Door leaf over the engine opening in the side of an armoured hull; one on each side, 8 a year.

Datum: lower rear corner of the opening, x forward, z up.

- Opening 600 × 580 mm, corner radius 30. The leaf shuts flat against the wall's outer face.
- Two weld-on hinges above, at x 95 and 505. Their axis is at z 605 and 10 mm off the wall; their weld ridges reach down 10 mm from it.
- Quarter-turn latch with a 14 mm spindle at x 300, z 30; its housing is welded to the inner face.
- A gas spring's lug is welded to the inner face near x 30, z 455.
- The wall is 10 mm plate of 450 HB. Fragments must find no weaker place here.
- At most 35 kg: the spring must hold it open.
- Opened daily by bare hands, in mud and rain.

If fragments are to find no weak place, the leaf must match the wall: 10 mm wear steel of 450 HB. A thinner leaf with stiffeners would be lighter but easier to pierce between them.

The leaf laps the opening by 15 mm all round, so no straight path leads in at the edge. That makes it 630 × 610 mm, with corners of 45 mm that run parallel to the opening's. Its top edge is at z 595, where the hinges' ridges end. The plate weighs 0.382 m² × 78.5 kg/m² = 30.0 kg and its handle 0.2 kg: 30.2 kg together, within the spring's limit.

It stays flat. Blast pushes it against the wall, which supports it on all four sides, so it needs no folded rim.

The only hole is 16 mm for the latch's spindle. Hinges, handle, latch housing and lug are welded on with preheat, so no bolt heads show outside. The laser-cut outline is broken by 0.4 mm for bare hands.

A plain leaf would give those hands nothing to pull: it lies flat on the wall, with no room for fingers behind its edge. So a handle of 12 mm round bar, S355, is welded to its outer face, with legs at x 400 and 530, z 30. A hand has 50 mm of room behind the grip and 118 mm between the legs. The nearer leg stays 94 mm from the middle of the latch's spindle, which leaves room to turn it.

The leaf is drawn for the right side. Its outline, hinges and spindle lie evenly about x 300, so the same leaf, turned round, fits the left side; there the handle's legs stand at x 70 and 200. Only the spring's lug differs: on a left leaf it is welded near the other end, so that it too comes to x 30.

CAD program (CadQuery, mm):

```python
"""Engine hatch of the right side; turned round, it fits the left. X points forward, Y up (the brief's z) and Z outward; the brief's datum lies at X -465, Y 1035."""

import cadquery as cq

ARMOUR = 10
EDGE_BREAK = 0.4  # cut edges that a hand meets are dressed so far with a grinder before painting
HATCH_CORNER = 45
LATCH_EDGE = 45
HANDLE_X, HANDLE_D, HANDLE_ROOM, HANDLE_BEND = (-65, 65), 12, 50, 18  # its legs, its bar, the room behind its grip, and the bends' radius at the bar's middle
HATCHES = {
    "Engine hatch": ([(-480, 1020), (150, 1020), (150, 1630), (-480, 1630)], 1640, (-370, 40), -165),
    "Battery hatch": ([(935, 1020), (1570, 1020), (1570, 1325), (935, 1325)], 1335, (1045, 1460), 1250),
    "Valve hatch": ([(1635, 1020), (2360, 1020), (2080, 1315), (2080, 1630), (1635, 1630)], 1010, (1740, 2100), 1850),
}


def latch_place(name):
    corners, hinge_z, _, x = HATCHES[name]
    low, high = min(z for _, z in corners), max(z for _, z in corners)
    return x, low + LATCH_EDGE if hinge_z > high else high - LATCH_EDGE


name = "Engine hatch"

leaf = (
    cq.Workplane("XY")
    .polyline(HATCHES[name][0])
    .close()
    .extrude(ARMOUR)
    .edges("|Z")
    .fillet(HATCH_CORNER)
    .faces("|Z")
    .edges()
    .chamfer(EDGE_BREAK)
    .faces(">Z")
    .workplane(origin=(*latch_place(name), 0))
    .hole(16)
)

(x0, x1), y, r = HANDLE_X, latch_place(name)[1], HANDLE_BEND
top = ARMOUR + HANDLE_ROOM + HANDLE_D / 2

# the handle, level with the latch; it is welded on, and drawn as one with the leaf
path = (
    cq.Workplane("XZ", origin=(0, y, 0))
    .moveTo(x1, ARMOUR)
    .lineTo(x1, top - r)
    .tangentArcPoint((x1 - r, top), relative=False)
    .lineTo(x0 + r, top)
    .tangentArcPoint((x0, top - r), relative=False)
    .lineTo(x0, ARMOUR)
)
handle = cq.Workplane("XY", origin=(x1, y, ARMOUR)).circle(HANDLE_D / 2).sweep(path)

result = leaf.union(handle)
```
